Design the moving core of a small oil-filled solenoid. Distances are from the fixed pole's face, counted backward.

- It slides in a 14 mm bore. The bore's wall is magnetic steel from 7.5 mm on and stainless before that.
- Ahead lie a loose brass shim, 13.6 over 10.5 mm and 0.3 thick, and a 3 mm push pin on the axis. Pulled in, the core rests on the shim against the pole.
- Behind, a 3.95 mm pin on the axis stops it at 25.1 mm. Travel must be 0.8 mm, and the core's length is to be held to 0.05.
- It must pull with about 60 N and push 42 N through the front pin.
- Oil at up to 315 bar surrounds it and has to get from end to end within some tens of milliseconds.
- Side pull must not drag steel on steel.
- 2,000 a year.

The stops fix the length: 25.1 less 0.8 of travel and 0.3 of shim leaves 24 mm. At rest, 17.6 mm of it lies inside the magnetic part of the bore, where the flux enters.

I want soft magnetic steel that turns cleanly, so 11SMnPb30. The body is 13.6 mm, a gap of 0.2 mm a side. Wider gaps would cost pull, but a bare core would be dragged against the wall. Two grooves near the ends, 2.7 mm wide with a root of 12.88 mm, take 0.5 mm PTFE strip. The strip stands 13.88 mm across and touches the bore long before the steel does.

Oil goes through two 2.5 mm holes on a 7.6 mm circle. They sit between the pins in the middle and the shim's 10.5 mm bore, so neither pins nor shim cover them. Grooves down the outside would have taken steel where the flux crosses.

Turning and two drillings finish it; end edges are broken by 0.15 mm.

The part in build123d (millimetres):

```python
"""Armature. z = 0 is its rear end, at rest 25.1 mm behind the pole's face; z runs toward the pole."""

from build123d import *

EDGE = 0.3  # twice the chamfer on the end edges
TUBE_BORE = 14
ARMATURE_D = 13.6
ARMATURE_L = 24
GUIDE_T = 0.5
GUIDE_SLOT = 2.7
GUIDE_LAND = 1
GUIDE_PLAY = 0.12
GUIDE_ROOT = TUBE_BORE - GUIDE_PLAY - 2 * GUIDE_T
OIL_HOLE, OIL_CIRCLE = 2.5, 7.6
UP = (Align.CENTER, Align.CENTER, Align.MIN)


def rod(d, z0, z1, mode=Mode.ADD):
    with Locations((0, 0, z0)):
        Cylinder(d / 2, z1 - z0, align=UP, mode=mode)


def turned(*corners, mode=Mode.ADD):
    """Revolves a half section, given as (diameter, z)."""
    with BuildSketch(Plane.XZ) as half:
        with BuildLine():
            Polyline([(d / 2, z) for d, z in corners], close=True)
        make_face()
    revolve(half.sketch, Axis.Z, mode=mode)


def groove(d, root, z, width):
    turned((root, z), (d + 1, z), (d + 1, z + width), (root, z + width), mode=Mode.SUBTRACT)


GUIDE_GROOVES = [(ARMATURE_D, GUIDE_ROOT, z, GUIDE_SLOT) for z in (ARMATURE_L - GUIDE_LAND - GUIDE_SLOT, GUIDE_LAND)]

with BuildPart() as p:
    rod(ARMATURE_D, 0, ARMATURE_L)
    chamfer(p.edges().filter_by(GeomType.CIRCLE), EDGE / 2)
    for sizes in GUIDE_GROOVES:
        groove(*sizes)
    with PolarLocations(OIL_CIRCLE / 2, 2):
        Hole(OIL_HOLE / 2)

result = p.part
```
